- One half of a clamp that holds a crossbar to a landing leg. Its mirror image closes it from the other side and takes the nuts.
- Datum: where the axes of leg and bar cross; both lie in the plane between the halves.
- Leg: 28 mm coated tube, passing right through. Its upper end leans 6.7 degrees toward the bar.
- Bar: 18 mm tube, which starts 19 mm from the datum. It has a 3.4 mm hole, square to the plane between the halves, for an M3 screw at 44 mm.
- The pair must grip the leg by friction, since the leg has no hole here.
- Load on the pair: 170 N along the bar in a hard landing.
- Sun, farm chemicals and water.
- 80,000 a year.

To grip an undrilled leg, the halves must never meet. Each stops 0.35 mm short of the middle plane, so the screws squeeze the tubes and not the plastic faces.

Glass-filled nylon is stiff enough to clamp with and moulds in a simple two-part tool, since every hollow opens square to the split. Both sleeves have 3 mm walls. The one on the leg is 60 mm long, which resists tipping, and the one on the bar reaches 52 mm out, past the hole at 44 mm.

A web 3.65 mm thick joins the two sleeves. Three M3 screws surround the leg, two in the corners between the tubes and one on the far side, so it is drawn in from both sides. A fourth goes through the bar and carries the 170 N positively. The three heads round the leg stand in the open on 8 mm bosses, 7 mm above the middle plane.

The part in OpenSCAD (millimetres):

```openscad
// Tee cap.

$fn = 96;
eps = 0.01;

CLEAR = 3.4;  // for M3
DRAFT = 1;
LEG_D = 28;
BAR_D = 18;
TEE_SCREWS = [[22.5, 18], [18.5, -19], [-19.5, 2.5], [44, 0]];  // along the crossbar, and up
TEE_ANGLE = 6.7;
SLIT = 0.7;

function unit(v) = v / norm(v);

// The points that round the corner at here by r, counterclockwise.
function rounded(before, here, after, r) =
    let (
        back = unit(before - here),
        ahead = unit(after - here),
        half = acos(back * ahead) / 2,
        centre = here + unit(back + ahead) * r / sin(half),
        start = atan2(-back[1], -back[0]) - 90,
        sweep = 180 - 2 * half,
        steps = ceil($fn * sweep / 360)
    )
    [for (i = [0:steps])
        let (a = start + sweep * i / steps)
        centre + r * [cos(a), sin(a)]];

// A convex outline through corners [u, v] or [u, v, radius], counterclockwise.
module outline(corners) {
    n = len(corners);
    points = [for (c = corners) [c[0], c[1]]];
    polygon([for (k = [0:n - 1])
        each len(corners[k]) > 2
            ? rounded(points[(k + n - 1) % n], points[k], points[(k + 1) % n], corners[k][2])
            : [points[k]]]);
}

// Extrudes a convex outline, narrowing by the draft.
module pad(height, draft = 0) {
    hull() {
        linear_extrude(eps) children();
        translate([0, 0, height - eps])
            linear_extrude(eps)
                offset(delta = -height * tan(draft)) children();
    }
}

// A round boss or pocket, narrowing by the draft.
module disc(d, height, draft = 0) {
    cylinder(h = height, r1 = d / 2, r2 = d / 2 - height * tan(draft));
}

// Revolves a profile of [radius, height] corners about the z axis.
module turn(corners) {
    rotate_extrude() polygon(corners);
}

module leg() {
    rotate([0, 0, -TEE_ANGLE]) rotate([-90, 0, 0]) children();
}

module bar() {
    rotate([0, 90, 0]) children();
}

module tee_body() {
    leg() turn([[0, -31], [LEG_D / 2 + 3, -30], [LEG_D / 2 + 3, 30], [0, 31]]);
    bar() turn([[0, 0], [BAR_D / 2 + 3, 0], [BAR_D / 2 + 3, 52], [0, 53]]);
    pad(4, DRAFT)
        outline([[8, -29], [21, -27, 5], [38, -9], [38, 9], [25, 26, 5], [12, 27]]);
    for (i = [0:2])
        translate(TEE_SCREWS[i]) disc(8, 7, DRAFT);
    translate(TEE_SCREWS[3]) disc(9, 12.5, DRAFT);
}

// x runs along the crossbar, y up the leg's side, z out of the split.
module tee_cap() {
    difference() {
        intersection() {
            tee_body();
            translate([-50, -50, SLIT / 2]) cube([150, 100, 50]);
        }
        leg() cylinder(h = 80, d = LEG_D + 0.1, center = true);
        bar() cylinder(h = 60, d = BAR_D);
        for (at = TEE_SCREWS)
            translate(at) disc(CLEAR, 20);
        for (i = [0:2])
            translate([TEE_SCREWS[i][0], TEE_SCREWS[i][1], 7]) disc(7.2, 20, -DRAFT);
    }
}

tee_cap();
```
